A tilting drawing board needs a link at each side that locks it at any slope. Seen from the side, the board's bracket turns about a pivot.

- One end of the link swings on a 5 mm rivet in the bracket, 218 mm in front of the pivot. The bracket's flange passes 15 mm above the rivet's centre, with a 2 mm radius inside the bend.
- The link is clamped against a wooden upright by an M6 carriage bolt, 170 mm directly below the pivot. The bolt has a 6 mm square neck and must not spin while its wing nut is tightened by hand.
- The distance from rivet to bolt is 276.4 mm with the board level and 110.6 mm at 60 degrees. The link must stop the board at both.
- Leaning on the board puts 147 N along the link, in compression or tension. The clamp slips at 375 N or more, and should slip before the link is damaged.

We need 6,000 a year, identical for both sides. The part is in plain view, and there is money for one die.

A flat steel strip with a long slot locks anywhere between its ends, and the ends themselves are the stops. The slot runs from 107 to 280 mm from the rivet hole. That is 3.6 mm beyond each bolt position, where the square neck meets the 1.5 mm corner radii. At 6.6 mm wide, the slot also stops the bolt from spinning.

Compression sets the thickness. The strip is 24 mm wide, 17.4 mm net of the slot. At 2.5 mm thick it buckles at about 615 N over 276 mm, counting the slotted section throughout and both ends as hinged. At 2 mm it would be 315 N, and the strip could bow before the clamp slipped. A wing nut tightened hard, to 2 N·m, pulls the bolt with 2,000 / (0.2 × 6) = 1,670 N. With friction of 0.3 on the wood and 0.15 under the head, the clamp then slips only at about 750 N. But so clamped, that end is no hinge: counted as fixed, it doubles the 2.5 mm strip's load to about 1,260 N, and the clamp still slips first.

The rivet end is rounded at 12 mm about the hole, so it turns under the flange and clears the bend's radius by 1 mm. The other end stops 310 mm from the rivet.

Flat and symmetrical, one piece fits both sides. At 6,000 a year it earns the die, which pierces and blanks it from DC01 strip; brushing and brass plating follow.

CAD program (CadQuery, mm):

```python
"""Stay. Lies flat along x, from its rivet."""

from math import cos, hypot, radians, sin, sqrt
import cadquery as cq

M6 = 6
PIVOT_Z, STAY_DROP = 981, 170  # the pivot's height above the floor, and the clamp bolt's distance below the pivot
CLAMP_Z = PIVOT_Z - STAY_DROP
MAX_TILT = 60
STAY_T = 2.5  # the stay lies between bracket and upright; so thick that its clamp slips before it buckles
RIVET_ARM, RIVET_HOLE = 218, 5.2
NECK_W = 6.6  # the slot's width: it keys the square neck of a DIN 603 M6 bolt


def on_bracket(arm, tilt):
    """y and z of a point that lies so far in front of the pivot."""
    return -arm * cos(radians(tilt)), PIVOT_Z - arm * sin(radians(tilt))


def reach(tilt):
    """From the rivet to the stay's clamp bolt."""
    y, z = on_bracket(RIVET_ARM, tilt)
    return hypot(y, z - CLAMP_Z)


STAY_W, STAY_L, STAY_CORNER = 24, 310, 3  # the slot ends at the level stop, and 30 mm of solid strip lie beyond it
STAY_SLOT_R, NECK_PLAY = 1.5, (NECK_W - M6) / 2
NECK_END = M6 / 2 + STAY_SLOT_R - sqrt(STAY_SLOT_R**2 - (STAY_SLOT_R - NECK_PLAY)**2)  # the neck stops in the slot's corners
STAY_SLOT = (reach(MAX_TILT) - NECK_END, reach(0) + NECK_END)

slot = (
    cq.Workplane("XY")
    .center(sum(STAY_SLOT) / 2, 0)
    .rect(STAY_SLOT[1] - STAY_SLOT[0], NECK_W)
    .extrude(STAY_T)
    .edges("|Z")
    .fillet(STAY_SLOT_R)
)

stay = (
    cq.Workplane("XY")
    .moveTo(0, -STAY_W / 2)
    .lineTo(STAY_L, -STAY_W / 2)
    .lineTo(STAY_L, STAY_W / 2)
    .lineTo(0, STAY_W / 2)
    .threePointArc((-STAY_W / 2, 0), (0, -STAY_W / 2))
    .close()
    .moveTo(0, 0)
    .circle(RIVET_HOLE / 2)
    .extrude(STAY_T)
    .edges("|Z")
    .edges(">X")
    .fillet(STAY_CORNER)
    .cut(slot)
)

result = stay
```
